This lid closes a robot vacuum's wheel gearbox and holds its shafts' upper ends. Positions in mm from the wheel axle, Z out of the gearbox.
- Housing rim at Z 5.5: rounds of radius 15.2 at (0, 0), 13 at (10, 12.2), 15.8 at (48, 8.6), 14.5 at (49, 6), hollow 3 at (38.6, -8.8); bulge 3.9 round the third screw. A lip 1.2 high and 1 wide stands 1.1 inside it.
- Axle bush 8 x 4, Z 10.2 to 14.2, round a 3.97 mm axle that ends at Z 15.8; a press tool must reach the axle from outside.
- Fixed 2 mm pins at (43.06, 9.76), (28.20, 6.33), (13.85, 9.52), ending at Z 17.75, 17.45, 16.95. Their gears' bores end at Z 15, 15, 12.6, the first two in recesses at least 4.7 across; gear rims reach Z 15.7.
- 2.3 x 8 screws, 4.4 heads, at (36.1, 20.4), (48.1, -2.9), (-0.7, 17.7), (16.4, -5.6); housing bosses end at Z 14.2, 13.9, 10, 10.
- A fifth screw, 1.7 x 6, sits in the housing just outside the rim, at (61.6, -4.8); its driver must pass the lid, in a way 5.4 wide above Z 8.2.
- Motor pinion at (55.12, 7.96), ending at Z 8.5.
- Up to 125 N on a pin at stall. Dust and damp.
- 300,000 a year.

Holding the pins and the bush in line matters more here than closing the box. PC-ABS, injection moulded with 1.6 mm walls, gives all the seats in one piece.

The flat of the roof is at Z 18, so its underside clears the gear rims by 0.7 mm. Short posts reach down to within 0.15 mm of the gears' bores and give the pins more length to bear on. Their sockets are 2.05 mm, loose enough to drop over three pins at once. The socket of the pin at (43.06, 9.76) reaches Z 18, level with the face, so a raised disc 0.9 mm high closes it.

The bush presses into a 7.95 mm seat. Above it a 4.4 mm hole admits the press tool and leaves a shoulder behind the bush. Left open, the hole lets dust settle on the bush and work into its 0.03 mm of play round the axle, so a stuck-on foil disc 8 mm across closes it once the wheel is pressed on. The disc laps 1.7 mm onto the face all round and clears the axle's end by 1 mm. Pressing on another wheel later takes a new disc.

Screw heads sit in 5 mm recesses with 1.4 mm floors. A step inside the rim takes the housing's lip with 0.2 mm of play, so dust has to turn corners to get in.

The model, in build123d:

```python
"""Right cover."""

import functools
import math
from build123d import *

def polar(start, length, angle):
    """The point that lies at a length and an angle from another."""
    return start[0] + length * math.cos(math.radians(angle)), start[1] + length * math.sin(math.radians(angle))


AXLE = (0, 0)
MESH_4, MESH_3, MESH_2, MESH_1 = (0.8, 12, 30), (0.7, 12, 30), (0.5, 16, 45), (0.4, 13, 48)  # module, teeth of the pinion, teeth of the wheel
MESHES = (MESH_4, MESH_3, MESH_2, MESH_1)
MESH_ANGLES = (34.5, -12.5, 13, -8.5)  # from each shaft to the next
SHIFT = 0.35  # profile shift: plus on pinions, minus on wheels
SHAFTS = [AXLE]
for (m, z_pinion, z_wheel), way in zip(MESHES, MESH_ANGLES):
    SHAFTS.append(polar(SHAFTS[-1], m * (z_pinion + z_wheel) / 2, way))
_, SHAFT_3, SHAFT_2, SHAFT_1, MOTOR = SHAFTS
MID_PLANE = (8.4, 12.4)
TOP_PLANE = (13.2, 15.7)
FIRST_PLANE = (4.9, 7.9)  # below the second gear's pinion
HUB_RISE, END_PLAY = 0.2, 0.15
GEAR_WEB = 1.6
PIN_L = 16
PIN_POST = 4.2
PIN_SOCKET = 2.05
PIN_PLAY = 0.25
SUNK_END = TOP_PLANE[0] + GEAR_WEB + HUB_RISE  # the cover's posts reach down into the two upper gears
PINS = [
    (SHAFT_1, 1.75, FIRST_PLANE[0] - HUB_RISE, SUNK_END),
    (SHAFT_2, 1.45, 6.4, SUNK_END),
    (SHAFT_3, 0.95, 4.2, MID_PLANE[1] + HUB_RISE),
]
TIP_ROOM = 0.5
WALL = 1.6
INSIDE_R = 0.5
DRAFT = 1
RIB_DRAFT = 0.6
LEAD_IN = 0.3
GRIP = 2.9
OUTLINE = [(0, 0, 15.2), (38.6, -8.8, -3), (49, 6, 14.5), (48, 8.6, 15.8), (10, 12.2, 13)]
SEAM, COVER_TOP = 5.5, 18  # depths
LIP_H = 1.2
LIP_INSET = 1.1
LIP_PLAY = 0.2
CROWN_START, CROWN_R = 12, 85  # the cover curves down toward the wheel end
SLOPE_START, SLOPE = 45, 10  # and slopes down toward the motor end
EDGE_R = 0.5
DISC_D, DISC_H = 10.6, 0.9
SMALL_BOSS_D, SMALL_BOSS_H = 4.6, 0.5
DOME_D, DOME_FLAT, DOME_DRAFT = 9.8, 52, 30
AXLE_HOLE = 4.4  # for the press tool; a foil disc 8 mm across closes it once the wheel is on
SCREW_D = 2.3
TOP_SCREW, NOSE_SCREW, WALL_SCREW, BELLY_SCREW = (36.1, 20.4), (48.1, -2.9), (-0.7, 17.7), (16.4, -5.6)
COVER_SCREWS = [(TOP_SCREW, 15.6), (NOSE_SCREW, 15.3), (WALL_SCREW, 11.4), (BELLY_SCREW, 11.4)]
CUP_WEBS = {TOP_SCREW: 90, NOSE_SCREW: -95, BELLY_SCREW: -75}  # the way from a screw's cup to the wall
RECESS_D, CUP_D, CUP_FLOOR, SCREW_BOSS = 5.0, 7.4, 1.4, 4.6
BULGED_OUTLINE = [*OUTLINE, (0.4, 23.8, -2), (*WALL_SCREW, CUP_D / 2 + 0.2), (-6.8, 17.2, -2)]  # the wall swells round one screw
CLEARANCE = 0.3
FIFTH_SCREW = (61.6, -4.8)
FLUTE_D, FLUTE_END = 5.4, 8.2  # in the cover's side, for the fifth screw's driver
BUSH_L = 4
BUSH_SEAT, BUSH_BOSS = 7.95, 10.8  # the bush is shut in between a shoulder and the hub of the axle's gear
UPPER_BUSH = 10.2


def belt(rounds, inset=0.0):
    """The face inside a taut line round a chain of rounds (x, y, radius), taken anticlockwise."""
    rounds = [(x, y, r - inset) for x, y, r in rounds]
    pairs = list(zip(rounds, rounds[1:] + rounds[:1]))
    normals = [math.degrees(math.atan2(b[1] - a[1], b[0] - a[0]) - math.acos((a[2] - b[2]) / math.dist(a[:2], b[:2]))) for a, b in pairs]
    edges = []
    for (a, b), before, after in zip(pairs, normals, normals[1:] + normals[:1]):
        sweep = (after - before) % 360 if b[2] > 0 else -((before - after) % 360)
        edges.append(Edge.make_line(polar(a, a[2], before), polar(b, b[2], before)))
        edges.append(Edge.make_three_point_arc(*(polar(b, b[2], before + sweep * k) for k in (0, 0.5, 1))))
    return Face(Wire(edges))


def at_height(z, face):
    return face.moved(Location((0, 0, z)))


def turned(profile, at=AXLE, rounded=()):
    """A profile (r, z) revolved about the upright axis at a place; the corners listed in rounded get a fillet."""
    face = Face(Wire.make_polygon([(r, 0, z) for r, z in profile]))
    if rounded:
        face = face.fillet_2d(INSIDE_R, [face.vertices().sort_by_distance((r, 0, z))[0] for r, z in rounded])
    return Solid.revolve(face, 360, Axis.Z).moved(Location((*at[:2], 0)))


def lean(height, draft=DRAFT):
    """How far a drafted wall leans over a height."""
    return abs(height) * math.tan(math.radians(draft))


def post(at, d, root, tip, draft=DRAFT):
    """A round boss, or the pin of a hole: d across at its tip, and wider toward its root."""
    return turned([(0, root), (d / 2 + lean(tip - root, draft), root), (d / 2, tip), (0, tip)], at)


def bore(at, d, mouth, end, draft=0.0):
    """A seat with a lead-in at its mouth, d across at its end."""
    r, inward = d / 2 + lean(end - mouth, draft), math.copysign(LEAD_IN, end - mouth)
    return turned([(0, mouth), (r + LEAD_IN, mouth), (r, mouth + inward), (d / 2, end), (0, end)], at)


def drafted_seat(at, d, mouth, end):
    """A seat for a pin or bush: drafted from its lead-in down to the parallel part that grips or bears."""
    if abs(end - mouth) < GRIP + 2 * LEAD_IN:
        return bore(at, d, mouth, end)
    inward = math.copysign(1, end - mouth)
    waist = end - inward * GRIP
    r = d / 2 + lean(waist - mouth, RIB_DRAFT)
    return turned([(0, mouth), (r + LEAD_IN, mouth), (r, mouth + inward * LEAD_IN), (d / 2, waist), (d / 2, end), (0, end)], at)


def tip_radius(module, teeth, shift):
    return module * (teeth / 2 + 1 + shift)


def lip_plan(inset, gap):
    """The outline round the dust lip, which stops short of the screw that stands in the wall."""
    with BuildSketch(Plane.XY.offset(SEAM)) as plan:
        add(belt(OUTLINE, inset))
        with Locations(WALL_SCREW):
            Circle(CUP_D / 2 + gap, mode=Mode.SUBTRACT)
    return plan.sketch


def cover_height(x):
    """The height of the cover's face."""
    if x < CROWN_START:
        return COVER_TOP - CROWN_R + math.sqrt(CROWN_R**2 - (x - CROWN_START) ** 2)
    return COVER_TOP - lean(max(x - SLOPE_START, 0), SLOPE)


def under_roof(depth):
    """All that lies a depth below the cover's face."""
    with BuildPart() as below:
        with BuildSketch(Plane.XZ) as side:
            with BuildLine():
                tail, crown, start, knee, nose = ((x, cover_height(x) - depth) for x in (-20, 0, CROWN_START, SLOPE_START, 70))
                ThreePointArc(tail, crown, start)
                Polyline(start, knee, nose, (nose[0], 0), (tail[0], 0), tail)
            make_face()
            fillet(side.vertices().sort_by_distance((*knee, 0))[0], 25 - depth)
        extrude(amount=40, both=True)
    return below.part


def roof_edges(part):
    """The edges round a part's curved top."""
    roof = [face for face in part.faces() if face.normal_at().Z > 0.5]
    return [edge for face in roof for edge in face.edges() if sum(edge in other.edges() for other in roof) == 1]


@functools.cache
def make_right_cover():
    height = COVER_TOP - SEAM + 1
    dome_top = cover_height(DOME_FLAT)
    with BuildPart() as room:
        extrude(at_height(SEAM, belt(OUTLINE, WALL)), amount=height, taper=DRAFT)
        add(under_roof(WALL), mode=Mode.INTERSECT)
        fillet(roof_edges(room.part), INSIDE_R)
        add(post(WALL_SCREW, CUP_D - 0.2, COVER_TOP, SEAM), mode=Mode.SUBTRACT)
        extrude(lip_plan(LIP_INSET - LIP_PLAY, 0.1), amount=LIP_H + 2 * LIP_PLAY)
        for at, seat in COVER_SCREWS:
            if at in CUP_WEBS:
                cup = belt([(*at, CUP_D / 2 + 0.1), (*polar(at, 4, CUP_WEBS[at]), CUP_D / 2 - 1)])
                extrude(at_height(COVER_TOP, cup), amount=seat - CUP_FLOOR - COVER_TOP, taper=DRAFT, mode=Mode.SUBTRACT)
        add(post(SHAFT_1, 2 * (tip_radius(*MESH_2[:2], SHIFT) + TIP_ROOM), SEAM, COVER_TOP - WALL + 0.2))
        add(post(AXLE, BUSH_BOSS, COVER_TOP, UPPER_BUSH), mode=Mode.SUBTRACT)
        add([post(at, PIN_POST, COVER_TOP, high + END_PLAY) for at, _, _, high in PINS], mode=Mode.SUBTRACT)
    with BuildPart() as cover:
        extrude(at_height(SEAM, belt(BULGED_OUTLINE)), amount=height, taper=DRAFT)
        add(under_roof(0), mode=Mode.INTERSECT)
        fillet(roof_edges(cover.part), EDGE_R)

        # Raised faces over the first two gear pins and over the pinion
        add(post(SHAFT_1, DISC_D, COVER_TOP - 1, COVER_TOP + DISC_H, 15))
        add(post(SHAFT_2, SMALL_BOSS_D, COVER_TOP - 1, COVER_TOP + SMALL_BOSS_H, 15))
        with BuildPart():
            add(post(MOTOR, DOME_D, dome_top - 1.8, dome_top, DOME_DRAFT))
            split(bisect_by=Plane.YZ.offset(DOME_FLAT - 0.2))
        add(room.part, mode=Mode.SUBTRACT)
        add(post(MOTOR, DOME_D - 2 * WALL, dome_top - 4, dome_top - WALL, 10), mode=Mode.SUBTRACT)

        # Screw recesses, the flute for the fifth screw's driver, and the axle's hole
        for at, seat in COVER_SCREWS:
            add([post(at, RECESS_D, COVER_TOP, seat), post(at, SCREW_D + CLEARANCE, seat, seat - CUP_FLOOR, 0)], mode=Mode.SUBTRACT)
        add(post(FIFTH_SCREW, FLUTE_D, COVER_TOP, FLUTE_END), mode=Mode.SUBTRACT)
        add(post(AXLE, AXLE_HOLE, COVER_TOP, UPPER_BUSH + BUSH_L), mode=Mode.SUBTRACT)

        # Sockets for the boss in the wall, the upper bush and the pins
        add(post(WALL_SCREW, SCREW_BOSS + 0.2, SEAM, dict(COVER_SCREWS)[WALL_SCREW] - CUP_FLOOR), mode=Mode.SUBTRACT)
        add(drafted_seat(AXLE, BUSH_SEAT, UPPER_BUSH, UPPER_BUSH + BUSH_L), mode=Mode.SUBTRACT)
        add([bore(at, PIN_SOCKET, high + END_PLAY, foot + PIN_L + PIN_PLAY) for at, foot, _, high in PINS], mode=Mode.SUBTRACT)
    return cover.part


result = make_right_cover()
```
